Two disc magnets, 10 mm across and 5 mm thick, must ride on a motor's flat steel rotor, 32 mm across, to drag a stirring bar round through a platform above. Taking the centre of the rotor's face as datum, the magnets stand at x = ±11 mm with opposite poles up, and the shaft projects 4 mm, 4 mm in diameter and flatted to 3.5 mm; a fixed wall surrounds everything at 19.5 mm radius, and the platform's underside is 6.5 mm up. The part that holds them runs at up to 1,800 rpm with 4.2 mN m, must keep the balance, should help the assembler to get the polarity right, and is made 20,000 times a year.

Each magnet weighs about 2.9 g, so at 11 mm radius and 188 rad/s it pulls outward with only about 1.1 N. Moulded ABS holds that easily and takes glue well.

The pockets have no floor: the magnets sit on the rotor, whose steel returns their flux, and no height is lost. Pocket walls are about 1.3 mm thick and 3 mm high, so the magnets stand 2 mm proud and nothing covers their poles. A gap of 0.1 mm all round leaves room for glue, and lead-ins guide the magnets in.

A disc 36 mm across and 1.5 mm thick joins the pockets, 1.5 mm clear of the surrounding wall. The centre hole has a flat, so the shaft turns the carrier by shape and not by glue alone. The pockets lie opposite each other for balance. A small pip, 0.6 mm high, marks the pocket whose magnet has north up.

The model, in CadQuery:

```python
"""Magnet carrier."""

from math import radians, sqrt, tan
import cadquery as cq

DRAFT = 1
ROOT_R = 0.4
LEAD_IN = 0.4
RIB_T = 1.4
SHAFT_D = 4
SHAFT_FLAT = 3.5
MAGNET_D = 10
POLE_PITCH = 22
CARRIER_D, CARRIER_T, CARRIER_H, GLUE_GAP = 36, 1.5, 3, 0.1
PIP_D, PIP_H, PIP_Y = 2, 0.6, 9  # beside the pocket whose magnet has north up


def slope(height, angle=DRAFT):
    return height * tan(radians(angle))


def flatted(d, flat):
    """Section of a shaft with one flat."""
    r, y = d / 2, d / 2 - flat
    x = sqrt(r**2 - y**2)
    return cq.Workplane("XY").moveTo(x, y).threePointArc((0, r), (-x, y)).close()


def cored_hole(d, depth):
    """A drafted hole with a lead-in, from its mouth at the origin down; d holds at half depth."""
    r, lean = d / 2, slope(depth / 2, DRAFT / 2)
    hole = cq.Solid.makeCone(r - lean, r + lean, depth, pnt=cq.Vector(0, 0, -depth))
    lead_in = cq.Solid.makeCone(r - LEAD_IN, r + LEAD_IN, 2 * LEAD_IN, pnt=cq.Vector(0, 0, -2 * LEAD_IN))
    return cq.Workplane(obj=hole).union(cq.Workplane(obj=lead_in))


poles = [(-POLE_PITCH / 2, 0), (POLE_PITCH / 2, 0)]
pocket = cored_hole(MAGNET_D + 2 * GLUE_GAP, CARRIER_H)  # floorless: the steel rotor returns the magnets' flux

bosses = (
    cq.Workplane("XY")
    .circle(SHAFT_D / 2 + CARRIER_T)
    .pushPoints(poles)
    .circle(MAGNET_D / 2 + RIB_T)
    .extrude(CARRIER_H, taper=DRAFT)
)
pip = (
    cq.Workplane("XY", origin=(0, 0, CARRIER_T))
    .pushPoints([(POLE_PITCH / 2, PIP_Y)])
    .circle(PIP_D / 2)
    .extrude(PIP_H, taper=DRAFT)
)
carrier = (
    cq.Workplane("XY")
    .circle(CARRIER_D / 2)
    .extrude(CARRIER_T, taper=DRAFT)
    .union(bosses)
    .union(pip)
    .edges("%CIRCLE")
    .filter(lambda e: abs(e.Center().z - CARRIER_T) < 1e-4 and e.radius() < CARRIER_D / 4)
    .fillet(ROOT_R)
)
carrier = carrier.cut(
    flatted(SHAFT_D + 2 * GLUE_GAP, SHAFT_FLAT + 2 * GLUE_GAP).extrude(CARRIER_H, taper=DRAFT / 2)
)
for x, y in poles:
    carrier = carrier.cut(pocket.translate((x, y, CARRIER_H)))

result = carrier
```
